One shaft carries everything that turns in a servo motor. Positions run rearward from the machine face.

- Pulley end: 24 k6, plain, 50 long in front of zero, M8 centre thread.
- Seal lip for 30 mm, 5.5 to 12.5.
- Bearing 30 x 16 from 16, fixed endways; bearing 25 x 15 from 238.5.
- Three core rings, bore 35.02, 40 long each, from 75 to 195, with a 5 mm plate at each end. A 5 mm pin clocks each ring, 3.33° from the next.
- Brake hub: bore 20, from 276 to 296, 6 mm key, circlip behind.
- Sensor hub: bore 16, from 312.2, 20 long, set screw at 323.7.
- Coupling: bore 8, 7 deep, from 371.

Loads: 1,000 N of belt pull and a 5 kg pulley at -25, 29 Nm peak, 10 Nm at the brake, 3,000 rpm. 2,500 a year.

The order of the neighbours sets the form: a 39 mm collar between front bearing and rotor, with diameters falling towards both ends so that each piece slides to its own shoulder.

C45 is turned, then hardened at the seal track and ground. The track is 29.9, so the bearing slips over it to its 30.01 seat; a circlip groove at 14.4 to 16 fixes the bearing. The core seat is 35.06, a 0.04 shrink fit in the rings, with three blind radial holes for the pins.

Bending is 26 Nm at the 24 mm shoulder and 51 Nm at the front bearing, about 19 MPa at both. That leaves ample room for the notch effect of shoulder and groove.

At the brake, 10 Nm puts 1,000 N on the key. A flat 0.5 deep takes the sensor hub's set screw and sets its angle.

The part in OpenSCAD (millimetres):

```openscad
// Shaft.

$fn = 96;
eps = 0.01;

NIP = 0.2;  // what a clamped ring stands proud of its seat
LEAD_IN = 0.5;
TAP_DRILL = 6.8;
DRILL_POINT = 0.5 / tan(59);
FLANGE_T = 17;
SEAL_TRACK_D = 29.9;  // 30 h11, hardened and ground; the bearing slips over it
FRONT_BEARING = [30, 62, 16];  // 6206
FRONT_BEARING_Z = 16;
FRONT_SHOULDER = FRONT_BEARING_Z + FRONT_BEARING[2];
HOUSING_L = 233;
SHEET_T = 0.5;
SHEETS = 240;
SLOTS = 36;
STACK_Z = 75;
STACK_L = SHEETS * SHEET_T;
CORE_BORE = 35;
CORE_RINGS = 3;
RING_L = STACK_L / CORE_RINGS;
SKEW_STEP = 360 / SLOTS / CORE_RINGS;  // the skew of one slot lies in the rotor
END_PLATE_T = 5;
// ISO 2338; one pin clocks each ring, under a north pole
INDEX_PIN_D = 5;
INDEX_PIN_L = 10;
INDEX_PIN_PROUD = 2;
INDEX_PIN_GRIP = 0.02;
SHIELD_Z = FLANGE_T + HOUSING_L;
SHIELD_L = 61;
REAR_BEARING = [25, 52, 15];
REAR_BEARING_Z = -11.5;
COVER_SPIGOT_L = 5.5;
BRAKE_HUB_Z = 276;
BRAKE_HUB_L = 20;
// DIN 6885 A 6 x 6 x 16
KEY_W = 6;
KEY_L = 16;
KEYSEAT_DEPTH = 3.5;
KEY_Z = BRAKE_HUB_Z + BRAKE_HUB_L / 2;
KEYSEAT_W = KEY_W - 0.03;  // P9
KEYSEAT_L = KEY_L + 0.2;
CARRIER_Z = SHIELD_Z + SHIELD_L;
CARRIER_RIM = 4.5;
CARRIER_END = CARRIER_RIM + COVER_SPIGOT_L;
TACHO_SHEETS = 20;
TACHO_SHEET_T = 0.5;
TACHO_L = TACHO_SHEETS * TACHO_SHEET_T;
TACHO_FLOOR = CARRIER_END + NIP - TACHO_L;
TACHO_Z = CARRIER_Z + TACHO_FLOOR;
HUB_BORE = 16;
TACHO_MAGNET_L = 8;
HUB_COLLAR_L = 7;
SCREEN_T = 1;
POSITION_MAGNET_L = 4;
HUB_Z = TACHO_Z + 1;
HUB_L = TACHO_MAGNET_L + HUB_COLLAR_L + SCREEN_T + POSITION_MAGNET_L;
HUB_SCREW_Z = TACHO_MAGNET_L + HUB_COLLAR_L / 2;
SPACER_Z = CARRIER_Z + CARRIER_RIM;
SPACER_L = 34.5;
ADAPTER_Z = SPACER_Z + SPACER_L;
BAND_Z = 42.5;
COUPLING_L = 25;
COUPLING_HUB = 7;
COUPLING_Z = ADAPTER_Z + BAND_Z + COUPLING_HUB / 2 - COUPLING_L;
SHAFT_END_D = 24.008;
SHAFT_END_L = 50;
CENTRE_TAP = [8, 19, 25];
CENTRE_CONE_D = 12.2;
SHAFT_COLLAR_D = 39;
SHAFT_NECK_D = 31;
BRAKE_BORE_D = 20;
TAIL_D = 14;
STUB_D = 8;
BEARING_GRIP = 0.01;
CORE_GRIP = 0.06;
SLIP = 0.02;
FLAT_DEPTH = 0.5;
SHAFT_TAIL = COUPLING_Z + COUPLING_HUB;
// DIN 471: shaft, groove, ring, groove width
FRONT_CLIP = [30, 28.6, 1.5, 1.6];
BRAKE_CLIP = [20, 19, 1.2, 1.3];

CORE_FROM = STACK_Z - END_PLATE_T;
CORE_TO = STACK_Z + STACK_L + END_PLATE_T;
REAR_SHOULDER = SHIELD_Z + REAR_BEARING_Z;
BRAKE_CLIP_Z = BRAKE_HUB_Z + BRAKE_HUB_L;

// A seat from its shoulder to its chamfered end.
function step(d, start, end, lead = LEAD_IN) =
    [[d, start], [d, end - lead * sign(end - start)], [d - 2 * lead, end]];

function reversed(points) = [for (i = [len(points) - 1 : -1 : 0]) points[i]];

TRACK_END = FRONT_BEARING_Z - FRONT_CLIP[3];
SHAFT_FRONT = concat(
    step(SHAFT_COLLAR_D, CORE_FROM, FRONT_SHOULDER, 1),
    [[FRONT_BEARING[0] + BEARING_GRIP, FRONT_SHOULDER],
     [FRONT_BEARING[0] + BEARING_GRIP, FRONT_BEARING_Z]],
    step(SEAL_TRACK_D, TRACK_END, 0, 1),
    step(SHAFT_END_D, 0, -SHAFT_END_L, 1.5)
);
SHAFT_REAR = concat(
    step(CORE_BORE + CORE_GRIP, CORE_FROM, CORE_TO + 2, 1),
    step(SHAFT_NECK_D, CORE_TO + 2, REAR_SHOULDER),
    step(REAR_BEARING[0] + BEARING_GRIP, REAR_SHOULDER, BRAKE_HUB_Z),
    step(BRAKE_BORE_D - SLIP, BRAKE_HUB_Z, HUB_Z),
    step(HUB_BORE - SLIP, HUB_Z, HUB_Z + HUB_L + 1),
    step(TAIL_D, HUB_Z + HUB_L + 1, COUPLING_Z),
    step(STUB_D - SLIP, COUPLING_Z, SHAFT_TAIL)
);
SHAFT_GROOVES = [
    [FRONT_CLIP[1], TRACK_END, FRONT_BEARING_Z],
    [BRAKE_CLIP[1], BRAKE_CLIP_Z, BRAKE_CLIP_Z + BRAKE_CLIP[3]]
];
FLAT_W = 6;
TAIL_CENTRE_D = 4;
RING_PLACES = [for (k = [0 : CORE_RINGS - 1]) [STACK_Z + k * RING_L, (k - 1) * SKEW_STEP]];  // z, angle
INDEX_HOLE_D = INDEX_PIN_D - INDEX_PIN_GRIP;
INDEX_HOLE_DEPTH = INDEX_PIN_L - INDEX_PIN_PROUD + 1;

// Half of a turned profile, given as (diameter, z).
module half_section(profile) {
    polygon([for (p = profile) [p[0] / 2, p[1]]]);
}

// The profile of a plain ring.
module ring(bore, outside, start, end) {
    half_section([[bore, start], [outside, start], [outside, end], [bore, end]]);
}

// The profile of a tapped hole that runs up from the origin and ends in the drill's point.
module tapped(thread, depth, drilled) {
    half_section([[0, -eps], [thread, -eps], [thread, depth], [TAP_DRILL, depth],
                  [TAP_DRILL, drilled], [0, drilled + DRILL_POINT * TAP_DRILL]]);
}

// Faces outward from the axis, with y along the shaft.
module radial(angle, r, z) {
    rotate([0, 0, angle])
        translate([r, 0, z])
            rotate([90, 0, 90])
                children();
}

module shaft_section() {
    difference() {
        half_section(concat(
            [[0, -SHAFT_END_L]],
            reversed(SHAFT_FRONT),
            SHAFT_REAR,
            [[TAIL_CENTRE_D, SHAFT_TAIL],
             [0, SHAFT_TAIL - TAIL_CENTRE_D / 2 / tan(30)]]
        ));
        for (g = SHAFT_GROOVES)
            ring(g[0], SHAFT_COLLAR_D + 1, g[1], g[2]);
        translate([0, -SHAFT_END_L]) {
            tapped(CENTRE_TAP[0], CENTRE_TAP[1], CENTRE_TAP[2]);
            half_section([[0, -eps], [CENTRE_CONE_D, -eps], [CENTRE_CONE_D, 0],
                          [0, CENTRE_CONE_D / 2 / tan(30)]]);
        }
    }
}

module keyseat() {
    linear_extrude(KEY_W)
        hull()
            for (side = [-1, 1])
                translate([0, side * (KEYSEAT_L - KEYSEAT_W) / 2])
                    circle(d = KEYSEAT_W);
}

module index_hole() {
    rotate_extrude()
        half_section([[0, 1], [INDEX_HOLE_D, 1], [INDEX_HOLE_D, -INDEX_HOLE_DEPTH],
                      [0, -INDEX_HOLE_DEPTH - DRILL_POINT * INDEX_HOLE_D]]);
}

difference() {
    rotate_extrude()
        shaft_section();

    radial(0, BRAKE_BORE_D / 2 - KEYSEAT_DEPTH, KEY_Z)
        keyseat();

    // under the tacho hub's set screw, in line with the middle ring's north pole
    radial(0, HUB_BORE / 2 - FLAT_DEPTH, HUB_Z + HUB_SCREW_Z)
        translate([-HUB_BORE / 2, -FLAT_W / 2, 0])
            cube([HUB_BORE, FLAT_W, 2]);

    for (place = RING_PLACES)
        radial(place[1], CORE_BORE / 2, place[0] + RING_L / 2)
            index_hole();
}
```
